Three flat servo leads, nine cores of 1.2 mm in all, have to get past a robot's shoulder without being caught by the moving arm. They come from the outer side of a servo, round its end, and leave to the rear.

Datum: the middle between two M2 screws, 14.4 apart, on the mounting face. That face lies 1.5 outside the servo's outer side: one ear rests on the wall of the servo's saddle, the other on a spacer. The servo is 19 wide, and its end face lies 2.5 behind the screw line. An arm bracket's cheek sweeps past in a plane 5.0 behind that line. Over the middle 14 mm of the servo's width it comes no further than 12 inboard of the mounting face.

The leads must not bend tighter than about 3.5 mm in radius, nor touch the cheek at any arm angle from 0 to 150 degrees. The only load is the leads' own pull. We use 1,000 a year.

Only 2.5 mm lies between the servo's end and the passing cheek. Stacked leads would not fit, so all nine cores lie side by side, in a channel 11.1 mm wide and 1.2 mm deep. A roof of 0.8 mm covers them, and the cheek clears it by 0.3 to 0.5 mm. That is tight, and the first parts should be checked for it.

The roof runs inboard past the end of the cheek's sweep. There it turns rearward into a fence, which leads the cores out more than 6 mm beyond the cheek's furthest point. Both turns have a radius of 3.6 mm at the cores' middle.

Such a thin curved roof with two side rails is a job for moulding, and PA6 is tough enough to give when something knocks it. The channel opens toward the servo, so the mould needs no slides and the leads are simply laid in place before the guide goes over them. Two ears, 1.5 mm thick, take the screws.

The model, in CadQuery:

```python
"""Shoulder guide. Lays an arm's nine cores flat on the pitch servo's tail, under a roof that the upper arm's cheek passes at 0.4"""

from math import asin, atan2, cos, hypot, sin
import cadquery as cq

T = 1.5
M2_CLEAR = 2.2
NOSE, TAIL, THICK = 11, 32, 19
LENGTH = NOSE + TAIL
CASE_X, CASE_Y = (-8.5, 29.5), 7.2                   # screw holes
CORE_D = 1.2
BUNDLE = (3.7, 3.8)
CORNER, TAIL_EDGE = THICK / 2 - CASE_Y, TAIL - CASE_X[1]             # from a corner hole to the servo's side and to its tail
GUIDE_WALL, LEAD_BEND = 1.2, 3 * CORE_D              # LEAD_BEND: radius of a lead round a guide
ROOF, ROOF_LONG, FENCE = 0.8, 17.5, 5                # a shoulder guide's roof over the leads, and the fence at its inner end

FENCE_X, FENCE_Z = TAIL_EDGE + CORE_D + ROOF + FENCE, CORE_D / 2 - LEAD_BEND - ROOF_LONG
ROOF_LEAN = 0.16             # its draft


def shoulder_channel(wall):
    """From the side, all that lies within a wall of an arm's leads: round the servo's corner, along its tail, and off to the rear."""
    off, centre = CORE_D / 2 + wall, TAIL_EDGE + CORE_D / 2
    inner_x, outer_x = centre + ROOF_LEAN + LEAD_BEND, centre - LEAD_BEND    # centres of the bends at the fence and at the corner
    across = inner_x - outer_x
    angle = atan2(ROOF_LONG, -across) - asin(2 * LEAD_BEND / hypot(across, ROOF_LONG))
    out_x, out_z = sin(angle), -cos(angle)                                   # square to the leaning roof
    inner_r, outer_r = LEAD_BEND - off, LEAD_BEND + off
    return (
        cq.Workplane("XZ")
        .moveTo(-LENGTH, -LENGTH)
        .lineTo(LENGTH, -LENGTH)
        .lineTo(LENGTH, FENCE_Z + wall)
        .lineTo(inner_x, FENCE_Z + wall)
        .tangentArcPoint((inner_x - inner_r * out_x, -ROOF_LONG - inner_r * out_z), relative=False)
        .lineTo(outer_x + outer_r * out_x, outer_r * out_z)
        .tangentArcPoint((outer_x, outer_r), relative=False)
        .lineTo(-LENGTH, outer_r)
        .close()
        .extrude(THICK, both=True)
    )


def shoulder_side(reach):
    """The guide's side view, this far to both sides."""
    return (
        cq.Workplane("XZ")
        .polyline([(TAIL_EDGE + 0.2, FENCE_Z), (FENCE_X, FENCE_Z), (FENCE_X, high), (0, high), (0, 0), (TAIL_EDGE, 0)])
        .close()
        .extrude(reach, both=True)
        .intersect(shoulder_channel(ROOF))
    )


def shoulder_screw_room():
    return (
        cq.Workplane("XY", origin=(CORNER - LENGTH / 2, 0, T))
        .pushPoints([(0, s * (CASE_Y - CORNER + THICK)) for s in (-1, 1)])
        .box(LENGTH, 2 * THICK, THICK, centered=(True, True, False))
    )


# Its fence turns them to the rear, 6 mm inboard of that cheek at the end of its range.
high, half, ears = LEAD_BEND + CORE_D / 2 + ROOF, 1.5 * BUNDLE[0], [(0, -CASE_Y), (0, CASE_Y)]

# two rails, which narrow toward the fence
rails = (
    cq.Workplane("YZ")
    .polyline([(half + 0.25, FENCE_Z), (half + GUIDE_WALL, FENCE_Z), (THICK / 2, 0), (THICK / 2, high), (half, high)])
    .close()
    .extrude(FENCE_X)
    .mirror("XZ", union=True)
)

# the roof between them
roof = shoulder_side(half + GUIDE_WALL / 2).cut(shoulder_channel(0))

result = (
    shoulder_side(THICK / 2)
    .intersect(rails)
    .union(roof)
    .cut(shoulder_screw_room())
    .union(cq.Workplane("XY").pushPoints(ears).circle(CORNER).extrude(T))
    .cut(cq.Workplane("XY").pushPoints(ears).circle(M2_CLEAR / 2).extrude(T))
)
```
